This is the fixed core of a small outrunner motor, 8,000 a year, which carries the bearings and the stator. Heights are from the arm it stands on. Four M3 x 8 screws come up through the 4 mm arm, two 16 mm apart on one diagonal and two 19 mm apart on the other. A guard with a 1 mm floor must be trapped under its edge and kept from turning. Two bearings, 4 x 9 x 4 mm, sit at 0 to 4 mm and 9.5 to 13.5 mm. The stator has an 11 mm bore, is 5 mm high and starts at 6.9 mm, with windings reaching 2 mm below it; its three wires enter from inboard, 3.3 mm up, and a 28 mm bell turns from 5.5 mm up. The rotor pulls upward with 9 N, through the lower bearing, at 0.1 N m and 21,000 rpm.

At 21,000 rpm the two bearings must share one axis, so I turn the base from aluminium 6061-T6 and centre it on the first seat to cut the second from the other end. They are reamed to 8.985 mm for a light press. A 7.8 mm bore between them leaves shoulders, and the lower bearing pushes the 9 N up against its own. Undercuts 0.8 mm wide give the reamer room to run out.

Outside, a 10.96 mm tube takes the bonded stator, with a 12.4 mm step at 6.9 mm to set its height. The flange is 28 mm across and ends at 4.5 mm, 0.4 mm below the windings; the screws enter it by 4 mm. Its lowest 1 mm is cut back to 25 mm, which makes room for the guard's floor.

Four 10.4 mm bays are milled into the flange between the screws. They lock the guard and save weight, and one lets the wires in.

The part in CadQuery (millimetres):

```python
"""Motor base."""

from math import cos, radians, sin
import cadquery as cq

M3 = 3
LEAD_IN = 0.3
MOTOR_HOLES = [(span / 2 * cos(radians(a)), span / 2 * sin(radians(a))) for span, a in ((16, 45), (19, 135), (16, 225), (19, 315))]  # 16 x 19 motor mount
BASE_D, BASE_FOOT_D, BASE_T, BAYS, BAY_D, BAY_AT = 28, 25, 4.5, 4, 10.4, 12
STATOR_SEAT_D, TUBE_D, TUBE_H = 12.4, 11, 13.5
BOND = 0.04
BEARING_D = 9
BEARING_W = 4
BEARING_SEAT, SHOULDER_BORE = BEARING_D - 0.015, 7.8  # reamed N7; the rings go in wet with retaining compound
UNDERCUT_D, UNDERCUT_W = 9.1, 0.8  # the reamer runs out in it
STATOR_Z = 6.9
GUARD_FLOOR = 1


def turned(profile):
    """A solid of revolution about z from (diameter, z) corners."""
    return (
        cq.Workplane("XZ")
        .polyline([(d / 2, z) for d, z in profile])
        .close()
        .revolve(360, (0, 0), (0, 1))
    )


tube, c, land = TUBE_D - BOND, LEAD_IN, BEARING_W - UNDERCUT_W
seat = [(BEARING_SEAT, c), (BEARING_SEAT, land), (UNDERCUT_D, land), (UNDERCUT_D, BEARING_W), (SHOULDER_BORE, BEARING_W)]
blank = turned([(BEARING_SEAT + 2 * c, 0), (BASE_FOOT_D - 2 * c, 0), (BASE_FOOT_D, c), (BASE_FOOT_D, GUARD_FLOOR), (BASE_D, GUARD_FLOOR),
                (BASE_D, BASE_T), (STATOR_SEAT_D, BASE_T), (STATOR_SEAT_D, STATOR_Z), (tube, STATOR_Z),
                (tube, TUBE_H - c), (tube - 2 * c, TUBE_H), (BEARING_SEAT + 2 * c, TUBE_H), *[(d, TUBE_H - depth) for d, depth in seat], *seat[::-1]])
bays = cq.Workplane("XY").polarArray(BAY_AT, 0, 360, BAYS).circle(BAY_D / 2).extrude(BASE_T)
motor_holes = cq.Workplane("XY").pushPoints(MOTOR_HOLES).circle(M3 / 2).extrude(BASE_T)

result = blank.cut(bays).cut(motor_holes)
```
